A thin plastic hopper must carry a spreading unit that crews take off by hand for washing. This part stays on the hopper and gives the unit something firm to hang from.

Datum: the outlet's axis, on the hopper's flat underside.

- Hopper floor: 3 mm thick, outlet 136 mm across, six 5.5 mm holes on an 80 mm radius, at 5° and every 60° from there.
- Spreading unit: hangs by three M5 hand screws from below, through its 4 mm top plate, at 104 mm radius and −25°, 100° and 215°. The screws are 8 mm long.
- A felt ring, 136 to 145 mm across, is pressed up against this part and must find a flat face.
- Granules must not catch at the outlet.
- Load: 300 N downward in all.
- Fertiliser and water. Yearly need: 3,000.

Hand screws need metal threads, which a 3 mm plastic floor can't give. A flat plate does the job: 6 mm of 6061-T6, cut by laser, drilled, tapped and anodised against fertiliser.

The hand screws reach 8 − 4 = 4 mm into the plate, five pitches of M5. Each carries about 100 N, so that is ample, and 6 mm leaves their tips inside.

The bore is the outlet's own 136 mm, so there is no step for granules. The band round it is 9 mm wide, which backs the whole felt ring. From the band, lobes 14 mm wide reach out to the holes: six short ones under the hopper's floor and three longer ones for the hand screws. A full disc to the same radius would only add weight.

All nine holes are M5 threads, so one tap serves them, and the six screws go in from inside the hopper.

The model, in FreeCAD:

```python
"""Nut ring. Its lower face lies on z = 0 and the hopper's underside on z = 6; angles run anticlockwise, seen from above."""

import math
import FreeCAD as App
import Part
from FreeCAD import Vector


def sin(degrees):
    return math.sin(math.radians(degrees))


def cos(degrees):
    return math.cos(math.radians(degrees))


def polar(radius, angle):
    return Vector(radius * cos(angle), radius * sin(angle), 0)


OUTLET_D = 136
CHUTE_R = OUTLET_D / 2
NUT_RING_T = 6
RING_SCREWS, THUMB_SCREWS = [polar(80, 5 + 60 * k) for k in range(6)], [polar(104, a) for a in (-25, 100, 215)]


def lobes(places, width):
    """Arms that reach from the outlet's rim out to holes."""
    arms = []
    for end in places:
        start = end * 0.7
        out = Vector(end).normalize() * (width / 2)
        side = Vector(-out.y, out.x, 0)
        outline = Part.Wire([
            Part.makeLine(start + side, start - side),
            Part.makeLine(start - side, end - side),
            Part.Arc(end - side, end + out, end + side).toShape(),
            Part.makeLine(end + side, start + side),
        ])
        arms.append(Part.Face(outline).extrude(Vector(0, 0, NUT_RING_T)))
    return arms


ring = Part.makeCylinder(CHUTE_R + 9, NUT_RING_T)
ring = ring.multiFuse(lobes(RING_SCREWS + THUMB_SCREWS, 14)).removeSplitter()
ring = ring.cut(Part.makeCylinder(CHUTE_R, NUT_RING_T))
for place in RING_SCREWS + THUMB_SCREWS:
    ring = ring.cut(Part.makeCylinder(2.5, NUT_RING_T, place))

result = ring.removeSplitter()
Part.show(result)
```
